The right drive of a weeding robot sits in a milled housing that is open toward the robot's middle, and this piece closes it against wet soil, pressing a 2 mm foam gasket to 1.4 mm. From the wheel axle the rim runs 44 mm ahead, 22 mm behind, 19 mm down and 82 mm up, with 3 mm walls, a 32 mm radius at the lower front and 4 mm at the lower rear; 9 mm bosses with M3 threads lie at (ahead, up) 39.5, 77.5; -17.5, 77.5; -17.5, 38; 39.5, 20 and 22.3, -12.5. The housing's top is screwed up against a flat deck, which runs on over this piece. Inside, the gearbox ends 4.5 mm behind the rim up to a height of 31 mm, and the motor above it only 1.3 mm behind; two leads leave through grommets (6 mm hole, 3 mm groove) 30 mm ahead, 37 and 47 mm up. Yearly need: 20.

The hard spot is the lower rear corner, which has no screw: the nearest two are 45 and 57 mm away, and the foam would lift a thin plate there. The plate is 3 mm to suit the grommets, but below 29 mm height a pad inside makes it 8 mm, about 19 times as stiff. The pad enters the housing by 3.6 mm and clears the gearbox by 0.9 mm. It stops at 29 mm because the motor above sits closer to the rim.

Collars 1.4 mm high round the screw holes set the gasket's squeeze, as long as the screws don't crush them: each has 17 mm² of ASA, which yields at 40 MPa or about 700 N, and an M3 screw pulls that at about 0.4 N m. Tighten to 0.2 N m beyond the drag of any locking patch. A lip 1.5 mm wide, with 0.3 mm of play, centres the lid and backs the foam. The lid's top edge ends 0.5 mm below the housing's, at 81.5 mm above the axle. If it were level, the 0.2 mm of play round the screws would let it stand proud and hold the housing off the deck; this way at least 0.3 mm stays free. With the lid centred, it still presses the foam on 2.5 mm of the 3 mm top wall.

Twenty a year do not pay for a mould. It is printed solid in ASA on its flat outer face with the lip upward.

The model, in CadQuery:

```python
"""Right lid."""

import cadquery as cq

LEFT, RIGHT = SIDES = (1, -1)
CLEAR = {2.5: 2.9, 3: 3.4, 4: 4.5, 5: 5.5}  # clearance holes
LEAD_IN = 0.5
DECK_Z = 142
AXLE_Z = 60
HOUSING_FRONT = 44
HOUSING_REAR = 22
HOUSING_BELOW = 19
NOSE_R = 32
HEEL_R = 4
AXLE_DROP = DECK_Z - AXLE_Z
WALL = 3
BOSS_D = 9
CUTTER_R = 4.5
LID_T = 3
LID_TOP = AXLE_DROP - 0.5  # the play round the screws must not lift the lid against the deck
GASKET_GAP = 1.4
LID_COLLAR_D = 5.8
LIP_W = 1.5
LIP_H = 2.8
LIP_PLAY = 0.3
LID_PAD_H, LID_PAD_TOP = 5, 29  # the gearbox leaves no room for a screw at the heel, so the lid is thick up to here
LID_SCREWS = [(-39.5, 77.5), (17.5, 77.5), (17.5, 38), (-39.5, 20), (-22.3, -12.5)]
LID_GROMMETS = [(-30, 37), (-30, 47)]  # motor lead, encoder lead
LID_GROMMET = (3, 6, 9, LID_T)  # bore, groove, flange, panel


def housing_outline(inset=0.0):
    """The housing's outline with its round nose and a square heel."""
    front, rear = inset - HOUSING_FRONT, HOUSING_REAR - inset
    bottom, top = inset - HOUSING_BELOW, AXLE_DROP - inset
    nose_r = NOSE_R - inset
    return (
        cq.Workplane("XY")
        .moveTo(front + nose_r, bottom)
        .lineTo(rear, bottom)
        .lineTo(rear, top)
        .lineTo(front, top)
        .lineTo(front, bottom + nose_r)
        .tangentArcPoint((front + nose_r, bottom), relative=False)
        .close()
    )


def housing_room(inset, height):
    """The housing's opening, between its walls and screw bosses."""
    bosses = cq.Workplane("XY").pushPoints(LID_SCREWS).circle(BOSS_D / 2 + inset).extrude(height)
    return (
        housing_outline(WALL + inset)
        .extrude(height)
        .cut(bosses)
        .faces("<Z")
        .wires()
        .toPending()
        .offset2D(inset - CUTTER_R)
        .offset2D(CUTTER_R - inset)
        .extrude(height, combine=False)
    )


def below(y):
    """Everything on the heel's side of a height on the housing."""
    return cq.Workplane("XZ", origin=(0, y, 0)).rect(200, 200).extrude(200)


side = RIGHT

plate = (
    housing_outline()
    .extrude(-LID_T)
    .edges("|Z and >X and <Y")
    .fillet(HEEL_R)
    .faces("<Z")
    .edges()
    .chamfer(1.2)
    .intersect(below(LID_TOP))
)

# the lip centres the lid and backs the gasket
lip = housing_room(LIP_PLAY, LIP_H).cut(housing_room(LIP_PLAY + LIP_W, LIP_H))

# the pad keeps the heel down on the gasket
pad = housing_room(LIP_PLAY, LID_PAD_H).intersect(below(LID_PAD_TOP))

plate = plate.union(lip).union(pad).faces(">Z").edges().chamfer(LEAD_IN)

# the screws press these collars on the housing's bosses, which sets the gasket's squeeze
collars = cq.Workplane("XY").pushPoints(LID_SCREWS).circle(LID_COLLAR_D / 2).extrude(GASKET_GAP)
screw_holes = cq.Workplane("XY").pushPoints(LID_SCREWS).circle(CLEAR[3] / 2).extrude(10, both=True)
grommet_holes = cq.Workplane("XY").pushPoints(LID_GROMMETS).circle(LID_GROMMET[1] / 2).extrude(-LID_T)
plate = plate.union(collars).cut(screw_holes).cut(grommet_holes)

if side == RIGHT:
    plate = plate.mirror("YZ")

result = plate
```
